On a hand-held vaccination syringe, the user sets the dose by turning this part along the push rod's M7 × 1 thread, and it ends up to 2,000 return strokes a day against a shoulder in the handle, with 52 N at most. From that shoulder the handle's bore is 13 mm ahead and 11.5 mm for 8.5 mm behind; a stroke carries it up to 26 mm forward, into a 13.1 mm barrel bore that starts 24.5 mm ahead, and the lever limits it to 34 mm behind. At 1.0 mL the rod's thread runs from 11 mm ahead to 22.5 mm behind, a 9 mm clip stands 13.9 mm ahead, and a 7.3 mm collar 25.3 mm and a friction ring (1.5 mm cord on 5.5 mm) 27.6 mm behind; all move 23.4 mm forward for 0.1 mL, with stops 0.4 mm past either end, and we need 100,000 a year, boilable.

This is a long nut with a flange as the rear stop. It is injection moulded in acetal, which bears boiling and slides dry in the handle. One polished pin forms the 15 mm thread and the bore behind it, then unscrews.

The 12.7 mm flange bears on about 21 mm² of the shoulder, so 52 N makes 2.5 MPa. Its front edge is bevelled to find the barrel's bore. The front end meets the clip, and the step behind the thread the collar, each 0.4 mm past the scale's end.

The 8.05 mm bore squeezes the friction ring by 15%, or 0.225 mm. It has no draft: 0.6° over its 28 mm would open it by 0.3 mm a side and free the ring at 1.0 mL.

After a full stroke, 4.5 mm of the body is still in the guide. Twenty-four shallow flutes give grip. The gate sits on a flat in the flange, where its scar cannot rub.

The part in FreeCAD (millimetres):

```python
"""Dose sleeve. x runs back from its front end; the flange meets the handle's shoulder at x = 13.5."""

from math import radians, tan
import FreeCAD as App
import Part
from FreeCAD import Vector

DRAFT = tan(radians(0.6))
DOSE_THREAD = 7
NUT_L = 15
SLEEVE_D, SLEEVE_L, FLUTES = 10.8, 44, 24
STOP_D, STOP_X, STOP_T = 12.7, 13.5, 2  # the sleeve's flange
STOP_LEAD, GATE_FLAT = 0.4, 0.5  # its lead-in to the barrel's tail, and a flat that keeps the gate's scar off the bores
SLEEVE_BORE = 8.05

X = Vector(1, 0, 0)

r, bore, flange = SLEEVE_D / 2, SLEEVE_BORE / 2, STOP_X - STOP_T
rise = DRAFT * (SLEEVE_L - STOP_X) / 2
points = [(0, DOSE_THREAD / 2), (0, r - 0.7), (flange, r - 0.1), (flange, STOP_D / 2 - STOP_LEAD),
          (flange + 2 * STOP_LEAD, STOP_D / 2), (STOP_X, STOP_D / 2), (STOP_X, r + rise), (SLEEVE_L, r - rise),
          (SLEEVE_L, bore + 0.3), (SLEEVE_L - 0.7, bore), (NUT_L, bore), (NUT_L, DOSE_THREAD / 2)]
wall = Part.Face(Part.makePolygon([Vector(x, y, 0) for x, y in points + points[:1]]))
sleeve = wall.revolve(Vector(0, 0, 0), X, 360)

# the outer rim of the open end
rim = [e for e in sleeve.Edges if e.CenterOfMass.x > SLEEVE_L - 0.01 and e.Curve.Radius > bore + 0.5]
sleeve = sleeve.makeFillet(0.7, rim)

gate = Part.makeBox(SLEEVE_L, STOP_D, STOP_D, Vector(0, -STOP_D / 2, STOP_D / 2 - GATE_FLAT))
flute = Part.makeCone(0.45, 0.76, SLEEVE_L - STOP_X, Vector(STOP_X + 0.5, 0, r + 0.28), X)
flutes = [flute.rotated(Vector(0, 0, 0), X, i * 360 / FLUTES) for i in range(FLUTES)]
sleeve = sleeve.cut([gate] + flutes)

result = sleeve
Part.show(result)
```
